This is the body of an enclosed linear axis, 720 mm long, lying on a machine bed. From the bed and the mid-plane: two guide rails, 15 mm wide, stand at ±33 mm, 11.5 mm up, with M4 screws every 60 mm. Their runner blocks reach 50 mm out, and the drive's housing between them hangs down to 7.5 mm, where it is 14 mm wide, and widens upward at 45° to 38 mm. Carriage ribs 11 mm wide pass through the top at ±33; sealing strips 15 × 1 mm close those slots 46 mm up and return 2 to 3 mm above the bed. End blocks fix at ±47, 4 and 46 up, with 4 mm pins at ±45.5, 10.5 up, and pull with 7 kN. A separate cover closes the middle of the top. The sides take bed clamps, 4 mm round switches and a grease gun 32 mm up, 590 mm from the drive end. M5 square nuts hold from below. Dust and chips fall on it; 1,000 are needed a year.

With this many lengthwise slots and a thousand bodies a year, an extrusion die pays. 6063-T6 suits the fine slots and is anodised.

A die does not hold rail accuracy, so the seats carry 0.5 mm of stock and are milled. The left seat has a 2 mm shoulder that the rail is pushed against; the right one leaves 0.5 mm each side, so that rail can be set parallel to it. The slot lips are milled too, giving ribs 0.5 mm of running gap. Grooves 2.1 mm deep take the strips' edges.

The walls are 3.5 mm thick, which leaves the runner blocks 1.5 mm. Metal is kept solid at the four corners for M4 threads 16 mm deep. Underneath, T-grooves hold the returning strips clear of the bed, and two more take the square nuts, each with a 12 mm entry.

The grease holes are 8 mm, countersunk for a cap, with a nick beside each for a blade. A milled entry, 30 mm long at its floor, lets a round switch into each side slot.

The model, in CadQuery:

```python
"""Base profile."""

import math
import cadquery as cq

WIDTH, HEIGHT, LENGTH, CORNER_R = 110, 49.5, 720, 2
TRACK = 33  # rails, ribs and strips lie this far to each side
CORE = {3: 2.5, 4: 3.3, 5: 4.2, 6: 5}  # tap drills
PITCH = {3: 0.5, 4: 0.7, 5: 0.8, 6: 1}
EDGE = 0.3
LEAD_IN = 0.4
PIN_TIGHT = 0.02  # holes that hold an m6 pin are reamed this much under size
SLOT_W = 12
SLOT_STOCK = 0.5  # lips, cover edges and rib flanks are milled, so the running gaps don't depend on the dies
WALL, GUSSET, LIP_Z, DIE_R = 3.5, 1.5, 42.5, 0.4
FLOOR = ((6, 4), (11, 9), (22.5, 9))  # trough under the drive's housing
SEAT_Z, SEAT_W, SEAT_STOCK = 11.5, 16, 0.5  # rail seats
SHOULDER_Z, LEDGE_Z = 13.5, 14.5  # inside and outside a rail
GUIDE_H, GUIDE_DEEP = 1.6, 2.1  # labyrinth grooves for the strips' edges
RETURN_SLOT = (12, 1.5, 16.2, 2.5)  # neck, lip and room of the grooves underneath, in which the strips return
SENSOR_D, SENSOR_NECK, SENSOR_IN, SENSOR_Z = 4.3, 3.1, 2.3, 45.3  # C-slot for 4 mm round switches, or 2.8 mm drop-in ones
ENTRY_Y, ENTRY_L, ENTRY_H = 690, 30, 4.5  # where a round switch goes into that slot from the side
CLAMP_GROOVE_Z, CLAMP_GROOVE_H, CLAMP_GROOVE_DEEP = 4, 4.5, 3.5
BASE_SLOT_X, BASE_SLOT = 16.5, (5.5, 2, 8.5, 4.5)  # neck, lip and room for DIN 557 M5 square nuts
NUT_ENTRY_D, NUT_ENTRY_Y, DRILL_POINT = 12, 20, 118  # where those nuts drop in
PORT_X, PORT_Z, PORT_THREAD = 47, (4, 46), 16  # the end blocks' screws, tapped into solid metal
DOWEL_D = 4
DOWEL_IN = 7
DOWEL_X = 45.5
DOWEL_Z = 10.5
SERVICE_D, SERVICE_SINK, SERVICE_Y = 8, 11, 590  # grease gun holes, 20 inside the working stroke
NICK_AT, NICK_DEEP = 5, 2  # a nick behind each hole lets a blade under the cap's rim
RAIL_W = 15
RAIL_L = 716
RAIL_PITCH = 60
GREASE_Z = 32
STRIP_T = 1
STRIP_TOP = 46.5
SIDES = (-1, 1)
DOWN = (0, 0, -1)
FRONT = (0, -1, 0)
BACK = (0, 1, 0)
HALF = WIDTH / 2
LIP_X = TRACK + SLOT_W / 2
STRIP_Z = STRIP_TOP - STRIP_T  # underside of the strips' upper run
CUTTER_R = SEAT_W / 2  # the disc that mills the rail seats also cuts the switch entries and the nicks
RETURN_TOP = RETURN_SLOT[1] + RETURN_SLOT[3]
PROFILE_PORTS = [(s * PORT_X, z) for s in SIDES for z in PORT_Z]
DOWELS = [(s * DOWEL_X, DOWEL_Z) for s in SIDES]
NUT_ENTRIES = [(s * BASE_SLOT_X, NUT_ENTRY_Y) for s in SIDES]
RAIL_COUNT = RAIL_L // RAIL_PITCH + 1
RAIL_SPOTS = [(s * TRACK, LENGTH / 2 + (k - (RAIL_COUNT - 1) / 2) * RAIL_PITCH) for s in SIDES for k in range(RAIL_COUNT)]
SEATS_X = (-TRACK + (RAIL_W - SEAT_W) / 2, TRACK)  # the left rail lies against its inner shoulder, the right one floats and is set by the carriage


def holes(points, normal, *steps, sink=0):
    """Stepped holes, each step a diameter and a depth, in the face that looks along normal."""
    inward = cq.Vector(*normal) * -1
    tools = []
    for p in points:
        for d, deep in steps:
            tools.append(cq.Solid.makeCylinder(d / 2, deep, cq.Vector(*p), inward))
        if sink:
            d = steps[0][0]
            tools.append(cq.Solid.makeCone(sink / 2, d / 2, (sink - d) / 2, cq.Vector(*p), inward))
    return cq.Workplane("XY").newObject(tools)


def tapped(size, deep):
    """A blind thread, drilled three pitches deeper."""
    return (size, deep), (CORE[size], deep + 3 * PITCH[size])


def on_end(spots, y):
    return [(x, y, z) for x, z in spots]


def on_top(spots, z):
    return [(x, y, z) for x, y in spots]


def t_slot(neck, lip, room, room_h):
    """A T-slot along the whole profile that opens downward at the origin."""
    wide = (
        cq.Workplane("XZ", origin=(0, 0, lip + room_h / 2))
        .rect(room, room_h)
        .extrude(-LENGTH)
        .edges("|Y")
        .fillet(DIE_R)
    )
    return cq.Workplane("XZ").rect(neck, 2 * lip).extrude(-LENGTH).union(wide)


def both_halves(half):
    return [*half, *[(-x, z) for x, z in reversed(half)]]


def is_corner(vertex):
    return round(abs(vertex.X), 2) == HALF and round(vertex.Y, 2) in (0, HEIGHT)


def profile_section():
    """The base as extruded, with stock on its rail seats and lips."""
    seat_in, seat_out, wall = TRACK - RAIL_W / 2 + 2 * SEAT_STOCK, TRACK + RAIL_W / 2, HALF - WALL
    guide, lip = STRIP_Z + (STRIP_T - GUIDE_H) / 2, LIP_X - SLOT_STOCK
    room = [*FLOOR, (FLOOR[-1][0], SHOULDER_Z), (seat_in, SHOULDER_Z), (seat_in, SEAT_Z + SEAT_STOCK), (seat_out, SEAT_Z + SEAT_STOCK), (seat_out, LEDGE_Z), (wall, LEDGE_Z),
            (wall, LIP_Z - GUSSET), (wall - GUSSET, LIP_Z), (lip, LIP_Z), (lip, guide), (LIP_X + GUIDE_DEEP, guide), (LIP_X + GUIDE_DEEP, guide + GUIDE_H), (lip, guide + GUIDE_H), (lip, HEIGHT)]
    side = [(HALF, HEIGHT), (HALF, CLAMP_GROOVE_Z + CLAMP_GROOVE_H), (HALF - CLAMP_GROOVE_DEEP, CLAMP_GROOVE_Z + CLAMP_GROOVE_H), (HALF - CLAMP_GROOVE_DEEP, CLAMP_GROOVE_Z), (HALF, CLAMP_GROOVE_Z), (HALF, 0)]
    outline = both_halves(room + side)[::-1]
    return (
        cq.Sketch()
        .polygon([*outline, outline[0]])
        .vertices()
        .filter(lambda v: not is_corner(v))
        .fillet(DIE_R)
        .reset()
        .vertices()
        .filter(is_corner)
        .fillet(CORNER_R)
        .reset()
        .push([(s * (HALF - SENSOR_IN), SENSOR_Z) for s in SIDES])
        .circle(SENSOR_D / 2, mode="s")
        .reset()
        .push([(s * HALF, SENSOR_Z) for s in SIDES])
        .rect(2 * SENSOR_IN, SENSOR_NECK, mode="s")
        .reset()
    )


profile = cq.Workplane("XZ").placeSketch(profile_section()).extrude(-LENGTH)
for x, slot in ((TRACK, t_slot(*RETURN_SLOT)), (BASE_SLOT_X, t_slot(*BASE_SLOT))):
    for s in SIDES:
        profile = profile.cut(slot.translate((s * x, 0, 0)))

seats = (
    cq.Workplane("XY", origin=(0, LENGTH / 2, SEAT_Z))
    .pushPoints([(x, 0) for x in SEATS_X])
    .rect(SEAT_W, LENGTH)
    .extrude(LEDGE_Z - SEAT_Z)
)
opening = cq.Workplane("XY", origin=(0, LENGTH / 2, LIP_Z)).rect(2 * LIP_X, LENGTH).extrude(HEIGHT - LIP_Z)
profile = profile.cut(seats).cut(opening)

# The rail threads come out over the strips, and are countersunk there
profile = profile.cut(holes(on_top(RAIL_SPOTS, RETURN_TOP), DOWN, (4, SEAT_Z - RETURN_TOP), sink=4 + 2 * EDGE))
for y, normal in ((0, FRONT), (LENGTH, BACK)):
    profile = profile.cut(holes(on_end(PROFILE_PORTS, y), normal, *tapped(4, PORT_THREAD)))
    profile = profile.cut(holes(on_end(DOWELS, y), normal, (DOWEL_D - PIN_TIGHT, DOWEL_IN + 1), sink=DOWEL_D + 2 * LEAD_IN))

profile = profile.cut(holes(on_top(NUT_ENTRIES, 0), DOWN, (NUT_ENTRY_D, BASE_SLOT[1])))
point_h = NUT_ENTRY_D / 2 / math.tan(math.radians(DRILL_POINT / 2))
for p in on_top(NUT_ENTRIES, BASE_SLOT[1]):
    drill_point = cq.Solid.makeCone(NUT_ENTRY_D / 2, 0, point_h, cq.Vector(*p), cq.Vector(0, 0, 1))
    profile = profile.cut(cq.Workplane(obj=drill_point))

for s in SIDES:
    profile = profile.cut(holes([(s * HALF, SERVICE_Y, GREASE_Z)], (s, 0, 0), (SERVICE_D, WALL), sink=SERVICE_SINK))
nicks = (
    cq.Workplane("XY", origin=(0, 0, GREASE_Z))
    .pushPoints([(s * (HALF + CUTTER_R - NICK_DEEP), SERVICE_Y + NICK_AT) for s in SIDES])
    .circle(CUTTER_R)
    .extrude(ENTRY_H / 2, both=True)
)
entries = (
    cq.Workplane("XY", origin=(0, 0, SENSOR_Z))
    .pushPoints([(s * (HALF + CUTTER_R - SENSOR_IN), ENTRY_Y) for s in SIDES])
    .slot2D(ENTRY_L + 2 * CUTTER_R, 2 * CUTTER_R, 90)
    .extrude(ENTRY_H / 2, both=True)
)
profile = profile.cut(nicks).cut(entries)

result = profile
```
